Behind this cover are a truck's battery and power electronics. One person has to take it off alone for service, with a screwdriver or hex key, and put it back.

It closes an opening 1,280 wide and 580 high, centred on the truck, with its lower edge 450 above the ground. The wall around it is 8 mm steel, which may be drilled and tapped. It is flat for 795 to each side of the middle and from 300 to 1,075 above the ground. Nothing may stand out more than 30 from the wall.

The cover also carries two 120 mm fans (four M4 screws on a 105 square each, blades 32 behind the face that is screwed on) that cool the cabinet, and it must let the air in and out. Bought recessed pulls are available, with a cup of 100 x 40 and two M5 screws 120 apart. Indoor use, with some dust. 20 a year.

Weight decides how this cover is held. In 3 mm S235 it is 1,360 x 635 and weighs about 20 kg, too much to support while lining up screws. So it hangs on two shoulder screws in the wall through keyholes, 1,320 apart, and stays there with all other screws out. Lifting it 16 mm frees it. Two recessed pulls, 900 apart, give a grip that doesn't stand out.

Five M6 screws then hold it: three along the bottom and two near the top corners. It overlaps the opening by 40 at the sides, 30 below and 25 above.

The fans sit low, each behind seven slots. Two groups of six longer slots near the top let the air through at the other end, so that it crosses the cabinet's height. All air slots are 7 wide. A fingertip can enter these, and ISO 13857 then asks for 20 to the blades; they lie 35 behind the cover's outer face, out of reach. The sheet is laser-cut flat and powder-coated.

The part in CadQuery (millimetres):

```python
"""Rear cover, drawn flat with its outer face on z = 0: x runs across the truck from its middle, and y up from the ground. Where the names y and z stand together below, they are the truck's, for these two."""

import cadquery as cq

SIDES = (-1, 1)  # the two sides of a middle line
CLEAR = {4: 4.5, 5: 5.5, 6: 6.6, 8: 9, 10: 11, 12: 13.5, 14: 15.5, 16: 17.5}
CLINCH_HOLE = 6.4
BACK_HALF, BACK_Z, COVER = 640, (450, 1030), 3  # rear service opening
BACK_SCREWS = [(y, z) for y in (-655, 0, 655) for z in (BACK_Z[0] - 15, BACK_Z[1] - 30) if y or z < BACK_Z[1] - 30]
BACK_HOOKS, HOOK_LIFT, PULLS, PULL_CUP, PULL_SCREWS = [(s * 660, 880) for s in SIDES], 16, [(s * 450, 760) for s in SIDES], (100, 40), [(-60, 0), (60, 0)]
FAN_AT, FAN_SCREWS = [(-300, 540), (300, 540)], [(u * 52.5, v * 52.5) for u in SIDES for v in SIDES]


def about(centres, points):
    return [(cx + x, cy + y) for cx, cy in centres for x, y in points]


cover = (
    cq.Workplane("XY")
    .moveTo(0, (BACK_Z[0] - 30 + BACK_Z[1] + 25) / 2)
    .rect(2 * (BACK_HALF + 40), BACK_Z[1] + 25 - (BACK_Z[0] - 30))
    .extrude(COVER)
    .edges("|Z")
    .fillet(15)
)

pull_windows = (
    cq.Workplane("XY")
    .pushPoints(PULLS)
    .rect(PULL_CUP[0] + 1, PULL_CUP[1] + 1)
    .extrude(COVER)
    .edges("|Z")
    .fillet(6)
)

result = (
    cover
    .pushPoints(BACK_SCREWS)
    .circle(CLEAR[6] / 2)
    .cutBlind(COVER)
    # keyholes: it hangs on these until it is lifted
    .pushPoints(about(BACK_HOOKS, [(0, -(HOOK_LIFT + 0.2) / 2)]))
    .slot2D(HOOK_LIFT - 0.2 + 10.4, 10.4, 90)
    .cutBlind(COVER)
    .pushPoints(about(BACK_HOOKS, [(0, -HOOK_LIFT)]))
    .circle(18 / 2)
    .cutBlind(COVER)
    .cut(pull_windows)
    .pushPoints(about(PULLS, PULL_SCREWS))
    .circle(CLINCH_HOLE / 2)
    .cutBlind(COVER)
    .pushPoints(about(FAN_AT, FAN_SCREWS))
    .circle(CLEAR[4] / 2)
    .cutBlind(COVER)
    .pushPoints(about(FAN_AT, [(0, 13 * k) for k in range(-3, 4)]))
    .slot2D(2 * 38 + 7, 7)
    .cutBlind(COVER)
    .pushPoints([(y, 900 + 16 * k) for y, z in FAN_AT for k in range(6)])
    .slot2D(2 * 110 + 7, 7)
    .cutBlind(COVER)
)
```
